- Seals a plastic cable outlet on the side of a motor, to IP54. Datum: centre of the wire hole; x runs along the motor, z outward from the outlet's underside.
- Outlet: x −15.5 to 5, 25 wide; the front edge steps back to x −13 over the middle 10.4.
- Hard feet round its M2 screws at (0, ±10), radius 2.5, run out to the rear corners and hold it 1.2 off the motor.
- Motor side: aluminium, with a joint between two pieces at x −4.5. Behind the joint the cast side falls away at 0.7°, so the gap grows from 1.2 to 1.32 at x 5; the feet's soles follow it. The wire hole is 7 across, through about 4 mm of wall, with a sharp edge. Six wires pass.
- A cable bush, 8 across, sits in an open-bottomed slot in the front wall, 1.5 thick, its axis at z 4.7. The slot widens from 8.06 at the axis to 8.55 at the outlet's underside, and the bush is set in sealant.
- Oil mist, up to about 105 °C. 10,000 a year.

Three leaks need closing: under the outlet, round the wires and below the cable bush. One piece of moulded NBR serves all three, with silicone round the wires and sealant round the bush. It stands the oil, but plain NBR is good for only about 100 °C over long times: order a heat-resistant, peroxide-cured grade that is good for 120 °C.

The plate follows the outlet's outline and is 1.5 thick. The feet fix the gap, however hard the small screws are turned. The squeeze is 20% where the gap is 1.2, and falls to 12% at the rear edge, where it is 1.32; that still keeps out splashes. The plate is cut away round the feet with 0.1 of play, and it bridges the joint at x −4.5.

A sleeve grows from the plate into the wire hole. It is 7.3 across at the top, 0.3 over the hole, and 7.2 at its tip. That taper is only draft for the mould, so one side of the soft tip is tucked in first. Its 5.2 bore keeps the wires off the metal edge and leaves room for silicone round them.

At the front a saddle 8 wide and 1.3 thick stands up into the slot. Its hollow has a radius of 3.9 against the bush's 4, so it presses on the bush from below. It does not seal the slot alone: 0.13 to 0.28 stays open on each side of it, and up to 0.7 between bush and wall above its tips. The sealant round the bush must fill these gaps.

The part in CadQuery (millimetres):

```python
"""Power gasket. Its origin is the outlet's; a saddle stands in the slot under the cable bush."""

import math
import cadquery as cq

WIRE_HOLE_D = 7
GASKET_T, GASKET_SQUEEZE = 1.5, 0.3
SLEEVE_WALL, SLEEVE_GRIP = 0.9, 0.3  # the gasket lines and seals the wire hole
GASKET_GAP = GASKET_T - GASKET_SQUEEZE
OUTLET_WALL = 1.5
FOOT_PLAY = 0.1  # a foot under each screw sets the gasket's squeeze
POWER_CABLE_D = 7
FERRULE_WALL = 0.5
POWER_OUTLET = dict(
    half=[(-13, 5.2), (-15.5, 7.5), (-15.5, 12.5), (5, 12.5)],
    screw_at=(0, 10), foot=2.5, hole=WIRE_HOLE_D, sleeve=4.1,
    cable=POWER_CABLE_D, cable_at=(-13, 0, 4.7),
)


def both_sides(half):
    return [*half, *[(x, -y) for x, y in reversed(half)]]


def outlet_feet(o, grow=0):
    """From each screw out past the outlet's rear corner."""
    (x, y), r = o["screw_at"], o["foot"] + grow
    foot = (
        cq.Workplane("XY", origin=(x - r, y - r, GASKET_AT))
        .box(10 + r, 10 + r, GASKET_T, centered=False)
        .edges("|Z and <X and <Y")
        .fillet(r)
    )
    return foot.union(foot.mirror("XZ"))


GASKET_AT = -GASKET_GAP - GASKET_SQUEEZE / 2
o = POWER_OUTLET

gasket = (
    cq.Workplane("XY", origin=(0, 0, GASKET_AT))
    .polyline(both_sides(o["half"]))
    .close()
    .extrude(GASKET_T)
    .edges("|Z")
    .fillet(0.8)
    .cut(outlet_feet(o, FOOT_PLAY))
)

sleeve_r = (o["hole"] + SLEEVE_GRIP) / 2
sleeve = (
    cq.Workplane("XZ", origin=(0, 0, GASKET_AT))
    .polyline([
        (0, 0),
        (sleeve_r, 0),
        (sleeve_r - o["sleeve"] * math.tan(math.radians(0.6)), -o["sleeve"]),
        (0, -o["sleeve"]),
    ])
    .close()
    .revolve(360, (0, 0, 0), (0, 1, 0))
)
bore = (
    cq.Workplane("XY", origin=(0, 0, GASKET_AT - o["sleeve"] - 1))
    .circle(o["hole"] / 2 - SLEEVE_WALL)  # potted with silicone round the cores
    .extrude(o["sleeve"] + GASKET_T + 2)
)
gasket = gasket.union(sleeve).cut(bore)

r = o["cable"] / 2 + FERRULE_WALL
cable_x, cable_y, cable_z = o["cable_at"]
saddle_h = cable_z - r / 2
saddle_plane = cq.Workplane("YZ", origin=(cable_x + 0.1, cable_y, 0))
saddle = (
    saddle_plane.center(0, saddle_h / 2)
    .rect(2 * r, saddle_h)
    .extrude(OUTLET_WALL - 0.2)
    .cut(
        cq.Workplane("YZ", origin=(cable_x - 1, cable_y, cable_z))
        .circle(r - 0.1)
        .extrude(OUTLET_WALL + 2)
    )
)

result = gasket.union(saddle)
```
